The palm of a toy robotic hand is a box, and this is its wall on the little finger's side. Take as datum the point on the back plate's underside above the rear cross rib: that rib and another 73 mm ahead, both 3 mm thick, end in 9 mm high tabs centred 9 mm down. The palm plate, 3 mm thick with its top 21 mm down, sends 15 mm wide tabs out through the wall, centred 39 and 86 mm ahead, and keys grip them 3 mm beyond the wall's inner face. All four tabs have a 0.15 mm barb on each edge, midway through the wall. Cords can press the rear rib down with 30 N at this end. Children handle the outside and assemble it without tools; 30,000 are needed a year.

Four tabs arrive square to one flat wall, so the piece is a laser-cut board with four slots. Plywood 3 mm thick fits exactly between the palm's edge and the keys.

The wall is 102 mm long and 27 mm high. It starts at the back plate and ends 3 mm below the palm plate, so both plate slots stay closed with 3 mm of wood under them. Behind the rear rib there are also 3 mm of wood, and ahead of the front plate slot 4 mm.

The slots are 0.08 mm smaller than their tabs. Tab and slot can each be 0.1 mm off, which would use that up, so the grip rests on the barbs: with 0.15 mm on each edge it is 0.38 mm along the slot, and still 0.18 mm at the loose limit. Under the rear rib's tab, 30 N on 3 × 3 mm gives 3.3 MPa, with 13.5 mm of wood below it. The two lower corners, which a hand meets, are rounded by 1.5 mm.

CAD program (CadQuery, mm):

```python
"""Outer palm side.

x runs towards the fingertips, y towards the back plate and z outward from the wall's inner face.
The brief's datum, on the back plate's underside above the rear rib, is at x = -46.5, y = -3.
"""

import cadquery as cq

BOARD = 3  # the sheets are sorted to within 0.1, and the laser cuts to within 0.1
GRIP = 0.08  # a slot is so much smaller than its tab
CORNER = 1.5
TAB = 15
TENON = 9  # at the ends of the ribs
RIB_TENON_Z = -12
GUIDE_RIB_X = -46.5
KNUCKLE_RIB_X = 26.5
PALM_TOP = -24
PALM_REAR, PALM_FRONT = -51, 51
PALM_TAB_X = (39.5, -7.5)

bottom = PALM_TOP - 2 * BOARD

result = (
    cq.Workplane("XY")
    .box(PALM_FRONT - PALM_REAR, -BOARD - bottom, BOARD, centered=False)
    .translate((PALM_REAR, bottom, 0))
    .edges("|Z and <Y")
    .fillet(CORNER)
)
result = (
    result.pushPoints([(x, RIB_TENON_Z) for x in (GUIDE_RIB_X, KNUCKLE_RIB_X)])
    .rect(BOARD - GRIP, TENON - GRIP)
    .cutBlind(BOARD)
)
result = (
    result.pushPoints([(x, PALM_TOP - BOARD / 2) for x in PALM_TAB_X])
    .rect(TAB - GRIP, BOARD - GRIP)
    .cutBlind(BOARD)
)
```
